Four of these tie a battery rack's corner posts to the floor, so 1200 are needed a year. Each is welded to the inner side of a post 45 mm deep and lies on the floor. Measured from the middle of that side, an M12 anchor stands 20 mm out. It may be 5 mm off across the depth of the rack, which is along the post's side.

The blocks' weight goes to the floor beside this part and keeps the post down. The part only holds the post in place, against a side load of about 210 N. A rail passes 53 mm above it, and the room is dry.

With no uplift to resist, a flat tab is enough: 3 mm S235, laser-cut, 35 mm long and as wide as the post is deep, so it can be welded along the post's side.

The slot is 32 x 14 mm and runs across the rack's depth. It lets an M12 anchor stand 10 mm off either way, twice what is asked. Its width leaves 1 mm a side, which includes room for the coat. Beyond the slot 8 mm of plate remains, and 6.5 mm at each end. The two free corners are rounded to 2 mm.

The part in build123d (millimetres):

```python
"""Foot. Origin: on the floor, in the middle of the edge that meets the upright; the tab points to +x."""

from build123d import *

FOOT_T = 3
FOOT_L = 35
FOOT_R = 2
ANCHOR_SLOT_L = 32
ANCHOR_SLOT_W = 14  # ISO 273 asks 13.5; the rest is for the coat
ANCHOR_OFFSET = 20  # from the upright's inner flange
UPRIGHT_D = 45

with BuildPart() as foot:
    with BuildSketch() as outline:
        Rectangle(FOOT_L, UPRIGHT_D, align=(Align.MIN, Align.CENTER))
        fillet(outline.vertices().group_by(Axis.X)[-1], FOOT_R)
        with Locations((ANCHOR_OFFSET, 0)):
            SlotOverall(ANCHOR_SLOT_L, ANCHOR_SLOT_W, rotation=90, mode=Mode.SUBTRACT)
    extrude(amount=FOOT_T)

result = foot.part
```
